This part closes a floor robot's water and dust tank and carries what sits on it. Origin: the robot's centre on the floor; z up, mm.

- Tank: polycarbonate, walls 2; 212.6 wide, but 138 in front of y −57; it reaches from y −32 back to a radius of 156.6. A port recess 51 wide is let into its rear, as far as y −149.6. Rim at z 46, floor at z 20, with a sump down to z 14 on both sides of the dust chamber; the dust chamber is 96 wide, y −98 to −34.
- Filter stack 106 × 56, centred at (0, −74), from z 48. Its gasket seals at z 58.4.
- Filler for a plug: slot 22 × 47, centred at (−86.5, −92), rim z 63.5.
- Lid 136 wide, on 2 mm pins at y −34.3, z 55.
- Pump 24 × 11 × 11 at (76, −117), turned 25°, axis z 59.9. It draws at (48, −130) and feeds the tank's riser at (78, −67) through 2 mm hoses.
- Cover screws, 2.6 mm: (±52, −138), (95, −73), seats z 62.
- Springs, 4.1 inside, at (±32, −143.5). They lift the bin's release, a finger scoop 50 wide behind y −139, which is pressed down 3 mm to a stop at z 50.5.
- Contact block at (85, −57) and receivers, 6 × 5, at (±43, −141.5): bases z 52, above spills.
- 200,000 a year.

One moulding does all this, because each separate bracket would be another hole or joint over water. It is polycarbonate like the tank, so the two can be welded. The base is a plate 2 mm thick, and a lip 1.5 mm deep locates it in the tank's rim.

Walls round the filter rise to z 58.4 as the gasket's seat, over an opening into the dust chamber. The filler's neck stands 15.5 mm above the plate, so a spill runs off outside it. The contact block and the receivers sit on plinths 4 mm high, clear of that water.

The suction tube hangs to z 21.5, 1.5 mm above the tank's floor. About 27 ml of water is left behind: that layer, and 8 ml in the sump, which the tube doesn't reach. Short nipples of 3.2 mm stretch the hoses and hold them. The pump lies in an open cradle.

Screw holes are 2.25 mm, wider than usual for this screw, because polycarbonate cracks round a tight one. Only the hinge holes need side cores. At 2.05 mm they clear the lid's 2 mm pins, which are glued into the lugs with an adhesive that is safe for polycarbonate. Holes of 1.96 mm would grip the pins without glue, but too hard: they would strain the polycarbonate by 0.04 / 1.96 = 2%, and it bears only about 0.5% for years, so the lugs would be likely to crack. The pins go in from outside, through the lugs into the lid, with adhesive on their outer 2 mm only, so that the lid stays free to turn. The lid's designer is asked for plain pins: the crests of a knurl could fill the gap of 0.05 mm and strain the lugs again.

The model, in build123d:

```python
"""Tank top."""

import math
from build123d import *

DRAFT = 0.6
WALL = 2.0
CLEAR_WALL = 2.0  # smoked polycarbonate
PLAY = 0.3  # between mouldings that move or are put together by hand
LEAD_IN = 0.3
SMALL, MEDIUM, LARGE = 2.0, 2.6, 3.0  # thread-forming screws
PC_PILOT = 2.25  # polycarbonate cracks round the usual pilot hole
BOSS = {SMALL: 4.4, MEDIUM: 5.6, LARGE: 6.6}
PIN_GAP = 0.05  # for the glue round the lid's pins; a press fit would crack the lugs
SIDES = (1, -1)  # right, left
ALONG_X = Plane.YZ  # sketch in (y, z), extrude along +x


def polar(radius, angle, centre=(0, 0)):
    return centre[0] + radius * math.cos(math.radians(angle)), centre[1] + radius * math.sin(math.radians(angle))


def heading(a, b):
    return math.degrees(math.atan2(b[1] - a[1], b[0] - a[0]))


def both_sides(*points):
    return [(side * x, y) for x, y in points for side in SIDES]


def lean(height):
    """What the draft takes off a face over that height."""
    return height * math.tan(math.radians(DRAFT))


BIN_R, BIN_HALF, NOSE_HALF = 156.6, 106.3, 69
BIN_FRONT, BIN_SHOULDER = -32, -57
TANK_Z = 18
SEAM_Z = 46
BIN_DECK = 48
DUST_HALF, DUST_REAR = 48, -98
PORT_HALF = 25.5
PORT_DEPTH = 7
DRIP_Y = -67
RISER, DIP_TUBE = (78, DRIP_Y), (48, -130)
FILTER_HALF, FILTER_FRONT, FILTER_REAR = 53, -46, -102
MESH_T = 1
SPONGE_T = 3
FILTER_T = 9
FILTER_TOP = BIN_DECK + MESH_T + SPONGE_T + FILTER_T
FILTER_FLANGE_T = 1.2
LID_PIN = (-34.3, 55)
SQUEEZED = 1.4
LID_HALF = 68
PLUG_X = -86.5
PLUG_ENDS = (-79.5, -104.5)
NECK_WIDTH = 22
NECK_TOP = 63.5
DRY_Z = BIN_DECK + 4  # all that is live stands so high, above spilt water
COVER_SCREWS, COVER_SEAT = [*both_sides((52, -138)), (95, -73)], 62
RELEASE_HALF = 25
RELEASE_FRONT = -139
RELEASE_SILL = 50.5
RELEASE_SPRING = (32, -143.5)
PUMP, PUMP_ANGLE, PUMP_LENGTH, PUMP_SIDE, PUMP_Z = (76, -117), 25, 24, 11, 59.9
NIPPLE_D, NIPPLE_BORE, NIPPLE_LENGTH = 3.2, 1.2, 4
LINK_X = 85
LINK_Z = DRY_Z
LINK_WIDTH = 15
RECEIVERS, RECEIVER_SIZE = both_sides((43, -141.5)), (6, 5, 7)  # they see the dock's beacon through the smoked cover
GEAR_PIN_D = 2


def outline(*corners):
    """A sketch through corners (x, y); a corner (x, y, r) is rounded."""
    with BuildSketch() as sketch:
        Polygon(*[corner[:2] for corner in corners], align=None)
        for x, y, radius in [corner for corner in corners if len(corner) == 3]:
            fillet(sketch.vertices().sort_by_distance((x, y, 0))[0], radius)
    return sketch.sketch


def symmetric(*right):
    """An outline from its right half."""
    return outline(*right, *[(-x, *rest) for x, *rest in reversed(right)])


def rect(x0, x1, y0, y1, radius=0):
    with BuildSketch() as sketch:
        with Locations(((x0 + x1) / 2, (y0 + y1) / 2)):
            if radius:
                RectangleRounded(abs(x1 - x0), abs(y1 - y0), radius)
            else:
                Rectangle(abs(x1 - x0), abs(y1 - y0))
    return sketch.sketch


def oblong(width, depth, at=(0, 0), radius=0):
    return rect(at[0] - width / 2, at[0] + width / 2, at[1] - depth / 2, at[1] + depth / 2, radius)


def disc(diameter, *places):
    with BuildSketch() as sketch:
        with Locations(*(places or [(0, 0)])):
            Circle(diameter / 2)
    return sketch.sketch


def belt(*circles):
    """The outline of a band round circles (centre, radius), listed anticlockwise."""
    pairs = list(zip(circles, circles[1:] + circles[:1]))
    ways = [heading(a, b) - math.degrees(math.acos((ra - rb) / math.dist(a, b))) for (a, ra), (b, rb) in pairs]
    with BuildSketch() as sketch:
        with BuildLine():
            for ((a, ra), (b, rb)), before, way in zip(pairs, ways[-1:] + ways, ways):
                ThreePointArc(polar(ra, before, a), polar(ra, before + (way - before) % 360 / 2, a), polar(ra, way, a))
                Line(polar(ra, way, a), polar(rb, way, b))
        make_face()
    return sketch.sketch


def slot(a, b, width):
    return belt((a, width / 2), (b, width / 2))


def grown(sketch, amount):
    with BuildSketch() as larger:
        add(sketch)
        offset(amount=amount, kind=Kind.INTERSECTION)
    return larger.sketch


def mirrored(sketch):
    """The sketch with its mirror image across the robot's middle."""
    with BuildSketch() as pair:
        add(sketch)
        mirror(about=Plane.YZ)
    return pair.sketch


def prism(sketch, start, end, draft=DRAFT, plane=Plane.XY):
    """The sketch extruded from start to end along the plane's normal; it narrows toward end by the draft."""
    solids = []
    for face in sketch.faces():
        solid = Solid.extrude(face.moved(Pos(0, 0, start)), (0, 0, end - start))
        if draft:
            sides = [side for side in solid.faces() if abs(side.normal_at().Z) < 1e-6]
            solid = solid.draft(sides, Plane((0, 0, start), z_dir=(0, 0, end - start)), draft)
        solids.append(solid.moved(plane.location))
    return Part(solids)


def pad(sketch, start, end, draft=DRAFT, plane=Plane.XY):
    add(prism(sketch, start, end, draft, plane))


def pocket(sketch, start, end, draft=DRAFT, plane=Plane.XY):
    add(prism(sketch, start, end, draft, plane), mode=Mode.SUBTRACT)


def turned(*corners):
    """A profile (radius, z) revolved about z. Its seam lies forward."""
    return Solid.revolve(outline(*corners).face().moved(Plane.YZ.location), 360, Axis.Z)


def bore(diameter, mouth, end, *places, drafted=False):
    """Round holes from mouth to end, each with a lead-in chamfer. Short seats go without draft."""
    r, step = diameter / 2, math.copysign(LEAD_IN, end - mouth)
    pin = turned((0, mouth), (r + LEAD_IN, mouth), (r, mouth + step), (r - drafted * lean(abs(end - mouth)), end), (0, end))
    add([pin.moved(Pos(*place)) for place in places or [(0, 0)]], mode=Mode.SUBTRACT)


def bin_outline(inset=0.0):
    half, nose, front, shoulder = BIN_HALF - inset, NOSE_HALF - inset, BIN_FRONT - inset, BIN_SHOULDER - inset
    return symmetric((half, -170), (half, shoulder, 12 - inset), (nose, shoulder), (nose, front, 4.5 - inset)) & disc(2 * (BIN_R - inset))


def port_outline(more=0.0):
    return rect(-PORT_HALF - more, PORT_HALF + more, -170, -BIN_R + PORT_DEPTH + more)


def plug_outline(width):
    return slot((PLUG_X, PLUG_ENDS[0]), (PLUG_X, PLUG_ENDS[1]), width)


def pump_place():
    return Location((*PUMP, 0), PUMP_ANGLE)


def release_scoop():
    return rect(-RELEASE_HALF, RELEASE_HALF, -170, RELEASE_FRONT) & disc(2 * (BIN_R - 0.2))


with BuildPart() as top:
    pad(bin_outline(), SEAM_Z, BIN_DECK, 0)
    # a lip locates it on the tank for welding
    pad(bin_outline(WALL + 0.15) - bin_outline(WALL + 1.5) - rect(-DUST_HALF - 4, DUST_HALF + 4, -60, 0) - port_outline(WALL + 2), SEAM_Z, SEAM_Z - 1.5, 0)
    # the filter's well
    well = rect(-FILTER_HALF, FILTER_HALF, FILTER_REAR, FILTER_FRONT)
    pad(grown(well, CLEAR_WALL) - grown(well, 0.1), BIN_DECK, FILTER_TOP - FILTER_FLANGE_T - SQUEEZED)
    pocket(rect(-DUST_HALF + 0.5, DUST_HALF - 0.5, DUST_REAR + 1, FILTER_FRONT - 4, 5), BIN_DECK, SEAM_Z, 0)
    # filler neck
    pad(plug_outline(NECK_WIDTH + 4), BIN_DECK, NECK_TOP)
    pocket(plug_outline(NECK_WIDTH), NECK_TOP, SEAM_Z)
    # the lid's hinge lugs
    pad(mirrored(rect(LID_HALF + PLAY, LID_HALF + 3.3, LID_PIN[0] - 6, LID_PIN[0] + 3)), SEAM_Z, LID_PIN[1] + 3)
    pad(mirrored(rect(NOSE_HALF - 5, LID_HALF + 1, LID_PIN[0] - 6, BIN_FRONT)), SEAM_Z, BIN_DECK, 0)
    pocket(disc(GEAR_PIN_D + PIN_GAP, LID_PIN), -80, 80, 0, ALONG_X)
    # the cover holds the pump in its cradle; dip tube and hose nipples
    with Locations(pump_place()):
        pad(oblong(PUMP_LENGTH + 3.2, PUMP_SIDE + 3.2, radius=3), BIN_DECK, PUMP_Z - 3)
        pocket(oblong(PUMP_LENGTH + 0.2, PUMP_SIDE + 0.2), PUMP_Z - 3, PUMP_Z - PUMP_SIDE / 2, 0)
        pocket(oblong(PUMP_LENGTH - 1.4, PUMP_SIDE - 1.4), PUMP_Z - 3, BIN_DECK)
    pad(disc(6.4, DIP_TUBE), SEAM_Z, TANK_Z + WALL + 1.5)
    pocket(disc(3, DIP_TUBE), TANK_Z + WALL + 1.5, SEAM_Z)
    pad(disc(NIPPLE_D, DIP_TUBE, RISER), BIN_DECK, BIN_DECK + NIPPLE_LENGTH)
    pocket(disc(NIPPLE_BORE, DIP_TUBE, RISER), SEAM_Z, BIN_DECK + NIPPLE_LENGTH, 0)
    pad(disc(BOSS[MEDIUM] + 0.4, *COVER_SCREWS), BIN_DECK, COVER_SEAT)
    bore(PC_PILOT, COVER_SEAT, BIN_DECK, *COVER_SCREWS, drafted=True)
    # spring pegs and a sill for the release
    pad(disc(3.6, *both_sides(RELEASE_SPRING)), BIN_DECK, BIN_DECK + 5)
    pad(release_scoop() - disc(2 * (BIN_R - WALL)), BIN_DECK, RELEASE_SILL, 0)
    # a plinth with a back rest for the contact block, and cradles for the dock receivers
    pad(rect(LINK_X - LINK_WIDTH / 2 + PLAY, LINK_X + LINK_WIDTH / 2 - PLAY, BIN_SHOULDER - 0.2, BIN_SHOULDER - CLEAR_WALL), BIN_DECK, LINK_Z)
    pad(oblong(LINK_WIDTH - 2, 1.4, (LINK_X, BIN_SHOULDER - 4.7)), BIN_DECK, LINK_Z + 2.5)
    width, depth, _ = RECEIVER_SIZE
    for place in RECEIVERS:
        pad(oblong(width + 3, depth + 3, place, 1), BIN_DECK, DRY_Z + 2.5)
        pocket(oblong(width + 0.2, depth + 0.2, place), DRY_Z + 2.5, DRY_Z, 0)
        pocket(oblong(width - 1.2, depth - 1.2, place), DRY_Z, BIN_DECK)

result = top.part
```
